- Near wall of a pack conveyor's infeed end; 40 a year, rinsed at 80 °C.
- Datum: belt top above the idler shaft. Positions are (along travel, up), in mm.
- Shaft, 20 diameter: (0, −68.6). Bearing bolts: M10, 90 apart, level.
- Cross bars, tapped M8, with 11.7 spigots 1.8 long, flat on top 4.85 above the axis: (200, −38), (300, −150), (502, −105), (578, −105). They mustn't turn.
- Roller axle, round 11.7 spigot: (600, −150).
- Next wall length starts at 785.5; splice bolts M8 at 765, heights −38, −78, −118.
- Wear strip: underside −12; M5 screws 27 inside the outer face, at 47 (fixed), 392 and 737 (these travel −4 to +12).
- Infeed guard: floor at −167; M5 screws 12 inside, at −60 and 40.
- Packs slide in at 30°, from (−94, 64) to (14, 3), and mustn't fall off sideways.
- Bending at the splice: 130 N m.

The wear strip and the guard floor fix the top and bottom faces, 155 mm apart. A channel of 2 mm stainless 304, laser-cut and folded, joins them: the top flange reaches 40 mm inward under the strip, the lower one 20 mm for the guard's press-in nuts. The section modulus is about 14,800 mm³, so 130 N m gives only 9 MPa.

All web holes are cut in the flat. The cross bars get 12 mm D-holes with the flat 5 mm above centre, which locate each bar and keep it from turning while its bolts are tightened. The axle's hole is round.

The strip's first screw has a round hole. The other two have slots that let it travel from −4 to +12 mm.

The top flange stops 12 mm short of the shaft. From there to the end the web rises instead, from 22 mm above the belt to 80 mm at the tip, and so walls the slide.

The model, in OpenSCAD:

```openscad
// Near short side.
//
// x runs inward from the outer face, y along the travel and z up from the lower face. The brief's datum is at y = -1100, z = 167.

$fn = 96;
eps = 0.01;

BEND_R = 2;  // inside radius
CLEAR_5 = 5.5;
CLEAR_10 = 11;
CLINCH_HOLE = 6.4;
BELT_Z = 900;
CHAIN_PITCH = 38.1;
PIN_DROP = 7;
TEETH = 10;
SPROCKET_R = CHAIN_PITCH / 2 / sin(180 / TEETH);
SHAFT_Z = BELT_Z - PIN_DROP - SPROCKET_R;
IDLER_Y = -1100;
SIDE_X = 65;
SIDE_T = 2;
SIDE_LOW = 733;
SIDE_TOP = 888;
TOP_FLANGE = 40;
LOW_FLANGE = 20;
SIDE_NOSE = 90;  // the nose runs past the shaft
FLANGE_SHORT = 12;  // the top flange ends before the shaft
SPLICE_Y = -315;
SPLICE_Z = 822;
SPLICE_PITCH = 40;
SPLICE_ROWS = 3;
SPLICE_GAP = 1;
SPLICE_HOLE = 8.4;
STRIP_X = 38;
STRIP_SCREWS = [35, 380, 725];
STRIP_TRAVEL = [-4, 12];  // behind its first screw a strip slides in slots, from a 0 C room to an 80 C wash
SPIGOT_D = 12;
SPIGOT_FLAT = 5;
ROLLER_Z = 750;
ROLLER_Y = -800;
AXLE_Y = -500;  // another roller, on a captive axle, so that the slack run stays off the flanges
RAIL_BOLT_Z = 862;
RAIL_BRACKET_Y = -900;
SHAFT_HOLE = 36;
GUARD_SCREWS = [-40, 60];
CHUTE = 30;  // packs slide on to the belt and off it by their own weight
CHUTE_WALL = 22;
CHUTE_SLOPE = tan(CHUTE);
CHUTE_R = 4;
LOW_NUT_X = 53;  // clinch nuts in the lower flange
BEARING_BOLTS = 90;
STAND_Y = -560;
SADDLE_BOLTS = 76;
SADDLE_BOLT_Z = 795;

function pair(middle, pitch) = [middle - pitch / 2, middle + pitch / 2];

y0 = IDLER_Y - SIDE_NOSE;
y1 = SPLICE_Y - SPLICE_GAP / 2;
high = SIDE_TOP - SIDE_LOW;
below_bend = SIDE_TOP - 3 * SIDE_T;
root = IDLER_Y + FLANGE_SHORT;
start = root - SIDE_T;

CROSS_BARS = [
    [ROLLER_Y, ROLLER_Z],
    [RAIL_BRACKET_Y, RAIL_BOLT_Z],
    for (y = pair(STAND_Y, SADDLE_BOLTS)) [y, SADDLE_BOLT_Z]
];

module rounded(r) {
    offset(r = r) offset(delta = -r) children();
}

// Section of bent sheet.
module folded() {
    outer_r = BEND_R + SIDE_T;
    reach = TOP_FLANGE + 2 * outer_r;
    difference() {
        intersection() {
            rounded(outer_r) square([reach, high]);
            square([TOP_FLANGE, high]);
        }
        translate([SIDE_T, SIDE_T])
            rounded(BEND_R) square([reach, high - 2 * SIDE_T]);
        translate([LOW_FLANGE, -eps])
            square([TOP_FLANGE, high / 2]);
    }
}

// Sheet in the web, drawn in y and the height above the floor.
module web(x, t) {
    translate([x, 0, -SIDE_LOW])
        rotate([90, 0, 90])
            linear_extrude(t) children();
}

module chute_wall() {
    rise = (start - y0) * CHUTE_SLOPE;
    foot = below_bend - 2 * CHUTE_R;  // the lower corners lie within the web
    rounded(CHUTE_R)
        polygon([
            [y0, foot],
            [start, foot],
            [start, BELT_Z + CHUTE_WALL],
            [y0, BELT_Z + CHUTE_WALL + rise]
        ]);
}

module d_hole() {
    difference() {
        circle(d = SPIGOT_D);
        translate([-SPIGOT_D / 2, SPIGOT_FLAT]) square(SPIGOT_D);
    }
}

module web_holes() {
    for (at = CROSS_BARS)
        translate(at) d_hole();
    translate([AXLE_Y, ROLLER_Z]) circle(d = SPIGOT_D);
    for (row = [0 : SPLICE_ROWS - 1])
        translate([SPLICE_Y - SPLICE_PITCH / 2, SPLICE_Z + SPLICE_PITCH * (row - (SPLICE_ROWS - 1) / 2)])
            circle(d = SPLICE_HOLE);
    translate([IDLER_Y, SHAFT_Z]) circle(d = SHAFT_HOLE);
    for (y = pair(IDLER_Y, BEARING_BOLTS))
        translate([y, SHAFT_Z]) circle(d = CLEAR_10);
}

module strip_holes() {
    for (along = STRIP_SCREWS)
        translate([SIDE_X - STRIP_X, root + along])
            if (along == STRIP_SCREWS[0])
                circle(d = CLEAR_5);
            else
                hull()
                    for (y = STRIP_TRAVEL)
                        translate([0, y]) circle(d = CLEAR_5);
}

difference() {
    union() {
        difference() {
            translate([0, y1, 0])
                rotate([90, 0, 0])
                    linear_extrude(y1 - y0) folded();
            translate([-eps, y0 - eps, below_bend - SIDE_LOW])
                cube([TOP_FLANGE + 2 * eps, root - y0 + eps, 3 * SIDE_T + eps]);
        }
        // where the chain turns, the web rises in place of the flange: it walls the chute and keeps fingers from the sprocket
        web(0, SIDE_T) chute_wall();
    }
    web(-eps, SIDE_T + 2 * eps) web_holes();
    translate([0, 0, high - SIDE_T - eps])
        linear_extrude(SIDE_T + 2 * eps) strip_holes();
    for (y = GUARD_SCREWS)
        translate([SIDE_X - LOW_NUT_X, IDLER_Y - y, -eps])
            cylinder(d = CLINCH_HOLE, h = SIDE_T + 2 * eps);
}
```
